- Holds up a long, thin fixed cover where a linear axis's carriage passes beneath it.
- Sits on the carriage's flat aluminium deck. The deck has two M3 threads, 7 mm deep and 32 mm apart, in line with the travel.
- One rib of the cover runs along the same line, 6 mm above the deck. It is 3 mm wide, with 1 mm radii on its lower corners.
- The cover's turned-in edge hangs 3.5 mm above the deck and starts 10 mm to one side of the rib's middle.
- By its own weight the cover sags about 1.1 mm at mid-span. There should be no hard rubbing from that.
- If somebody leans on the cover, the pad takes up to 150 N for a few seconds, at up to 1 m/s.
- Dry, with some dust, no grease. 1,200 a year.

The rib must slide on this piece without grease and without being scored, so it is acetal. It is a flat shape, laser-cut from 5 mm sheet, then drilled and countersunk in a jig.

Five millimetres leaves 1 mm under the rib. At mid-span the sagging cover just touches; elsewhere it runs free. The rib's flat is only 1 mm wide, so length sets the pressure: over the 34 mm that the two countersinks leave of its 50 mm, 150 N gives 4.4 MPa. At 1 m/s that is far too much for acetal as a steady load. It is meant for seconds only, and the wear from it is to be tested.

The width of 16 mm reaches 8 mm to each side, which stays 2 mm clear of the cover's turned-in edge. Countersinks 7.8 mm across let the M3 heads lie 0.5 mm below the face, so the rib doesn't meet steel until that much has worn away.

The model, in CadQuery:

```python
"""Cover pad."""

import cadquery as cq

SIDES = (-1, 1)
CLEAR = {2: 2.4, 3: 3.4, 4: 4.5, 5: 5.5, 6: 6.6}  # clearance holes
SINK = {3: 6.8, 4: 9.0}  # countersinks for ISO 10642
PAD_L = 50
PAD_W = 16
PAD_T = 5
PAD_SCREW_X = 16
PAD_SUNK = 0.5  # the screws' heads below the rubbing face

pad = (
    cq.Workplane("XY")
    .box(PAD_L, PAD_W, PAD_T, centered=(True, True, False))
    .edges("|Z")
    .fillet(3)
    .faces(">Z")
    .workplane(origin=(0, 0, PAD_T))
    .pushPoints([(e * PAD_SCREW_X, 0) for e in SIDES])
    .cskHole(CLEAR[3], SINK[3] + 2 * PAD_SUNK, 90)
)

result = pad
```
